Design the piece that joins a lifting ball nut to the cast beam it raises and lowers.

1. Datum: the screw's axis, upright, at the underside of the nut's flange.
2. The nut's body is 24 mm across and hangs 30 mm below the flange. A buffer ring strikes the body's lower end, so this must not be covered.
3. The flange is 40 mm wide, cut to 30 mm front to rear, and has four 4.5 mm holes on a 32 mm circle, each 30° from the crosswise line.
4. The beam's flat rear face stands 18 mm in front of the axis. Its wall is 10 mm thick there, 8 mm under spot-faced screw heads, and can be drilled.
5. A fixed plate stands 22 mm behind the axis, but only 20 mm from 31 mm outward on either side, and must not be touched.
6. Thrust is 1,400 N in steady use and 2,800 N at peak, up or down.
7. Yearly number: 150.

Thrust enters at the axis and leaves through a face 18 mm away, so the piece is a short, stiff block. I mill it from 6061 and cut bore, flange face and beam face in one set-up. If they were not square, the nut would bind on its screw.

It is 60 mm wide, 36 mm deep and 30 mm high, as high as the nut's body is long, so the buffer meets the nut. The 24 mm bore leaves 6 mm of wall in front and behind, and the rear face clears the fixed plate by 4 mm. Its upright edges pass the plate's raised parts at 2.2 mm.

The beam's weight hangs on the four M4 flange screws: 2,800 / 4 = 700 N each at peak, 80 N/mm² in the thread.

Four M5 screws come through the beam, 48 mm apart and 16 mm in height. Tipping loads the worse pair with 2,800 x 18 / (23 x 2) = 1.1 kN each.

The model, in build123d:

```python
"""Lift nut housing. The result's origin is on the screw's axis at the block's underside, 30 mm below the brief's datum."""

import functools
import math
from typing import NamedTuple
from build123d import *

RIGHT = (1, 0, 0)
BACK = (0, 1, 0)
FRONT = (0, -1, 0)
UP = (0, 0, 1)


def pm(half, centre=0):
    return (centre - half, centre + half)


def mid(span):
    return (span[0] + span[1]) / 2


def size(span):
    return span[1] - span[0]


def grid(*axes):
    """Every point with one value from each axis; an axis is a number or a list of them."""
    points = [()]
    for values in axes:
        points = [(*p, v) for p in points for v in (values if isinstance(values, (list, tuple)) else [values])]
    return points


def polar(radius, degrees, centre=(0, 0)):
    return (centre[0] + radius * math.cos(math.radians(degrees)), centre[1] + radius * math.sin(math.radians(degrees)))


def facing(at, way, x_way=None):
    """The place whose z axis points along way."""
    return Location(Plane(origin=at, x_dir=x_way or (BACK if way[0] else RIGHT), z_dir=way))


class Screws(NamedTuple):
    """A screw pattern. at: where each thread begins; way: toward the head; grip: what is clamped; sink: counterbore depth."""

    standard: str
    d: float
    length: float
    grip: float
    way: tuple
    at: list
    sink: float = 0


class Guide(NamedTuple):
    """A profile rail and its block. hole: d, counterbore, seat height; block: length, width, top; bolts: along, across, d."""

    width: float
    height: float
    pitch: float
    hole: tuple
    block: tuple
    bolts: tuple


CAP = "ISO4762"
GRUB = "ISO4026"
PITCH = {3: 0.5, 4: 0.7, 5: 0.8, 6: 1, 8: 1.25, 10: 1.5, 16: 2}
CLEARANCE = {3: 3.4, 4: 4.5, 5: 5.5, 6: 6.6, 8: 9, 10: 11}
COUNTERBORE = {3: 6.5, 4: 8, 5: 10, 6: 11, 8: 15, 10: 18}
RAIL_15 = Guide(15, 15, 60, (4.5, 7.5, 9.5), (61, 34, 28), (26, 26, 4))
LIFT_NUT_D = 24
BK10_AXIS = 22
RAM_Y = (396, 825)
BACK_PLATE_Y = (380, RAM_Y[0])
HEAD_CARRIAGE_Y = (340, BACK_PLATE_Y[0] - RAIL_15.block[2])
LIFT_SCREW_AT = (0, BACK_PLATE_Y[0] - BK10_AXIS)
LIFT_NUT_Z = (1137, 1167)
LIFT_NUT_SCREWS = Screws(CAP, 4, 20, 10, UP, [(*polar(16, a, LIFT_SCREW_AT), LIFT_NUT_Z[1]) for a in (30, 150, 210, 330)])
BEAM_Y = (320, HEAD_CARRIAGE_Y[0])
BEAM_WEB = 8
SPOT_FACE = 2
BEAM_NUT_SCREWS = Screws(CAP, 5, 20, BEAM_WEB, FRONT, grid(pm(24), BEAM_Y[1], pm(8, mid(LIFT_NUT_Z))), SPOT_FACE)
CUT = Mode.SUBTRACT
WAY = {"x": RIGHT, "y": BACK, "z": UP}


def section_plane(axis, at):
    return {"x": Plane.YZ.offset(at), "y": Plane.XZ.offset(-at), "z": Plane.XY.offset(at)}[axis]


def block(xs, ys, zs, mode=Mode.ADD):
    with Locations((mid(xs), mid(ys), mid(zs))):
        Box(abs(size(xs)), abs(size(ys)), abs(size(zs)), mode=mode)


def boss(axis, span, d, at=(0, 0), mode=Mode.ADD):
    with BuildSketch(section_plane(axis, span[0])) as section, Locations(*(at if isinstance(at, list) else [at])):
        Circle(d / 2)
    extrude(section.sketch, size(span), WAY[axis], mode=mode)


def bore(axis, span, d, at=(0, 0)):
    boss(axis, span, d, at, CUT)


@functools.cache
def screw_hole(standard, d, length, grip, sink):
    """Counterbore, clearance hole, thread two pitches past the tip, and the tap drill two pitches further."""
    tapped_to = grip - length - 2 * PITCH[d]
    with BuildPart() as hole:
        if standard == GRUB:
            boss("z", (-length - 1, sink), d)
        else:
            boss("z", (tapped_to, 0), d)
            boss("z", (tapped_to - 2 * PITCH[d], tapped_to), round(d - PITCH[d], 1))
            boss("z", (0, grip), CLEARANCE[d])
            if sink:
                boss("z", (grip, grip + sink), COUNTERBORE[d])
    return hole.part


def holes(*patterns, frame=Location()):
    """What a piece has of each screw pattern: clearance where it is clamped, thread where it takes the screw."""
    for screws in patterns:
        hole = screw_hole(*screws[:4], screws.sink)
        with Locations(*[frame * facing(at, screws.way) for at in screws.at]):
            add(hole, mode=CUT)


def done(builder, threads=(), datum=Vector()):
    """A piece that stands around its own origin, with its threads."""
    piece = builder.part
    piece.datum = datum
    piece.threads = [{**t, "from": tuple(t["from"] - datum), "to": tuple(t["to"] - datum)} for t in threads]
    return piece


def centred(builder, threads=()):
    """A piece drawn from the machine's sizes gets its origin in the middle of its underside; datum is where that lies in the machine."""
    box = builder.part.bounding_box()
    datum = Vector(round(box.center().X, 1), round(box.center().Y, 1), round(box.min.Z, 1))
    with BuildPart() as piece, Locations(-datum):
        add(builder.part)
    return done(piece, threads, datum)


with BuildPart() as p:
    block(pm(30), (HEAD_CARRIAGE_Y[0], BACK_PLATE_Y[0] - 4), LIFT_NUT_Z)
    bore("z", LIFT_NUT_Z, LIFT_NUT_D, LIFT_SCREW_AT)
    holes(LIFT_NUT_SCREWS, BEAM_NUT_SCREWS)

result = centred(p)
```
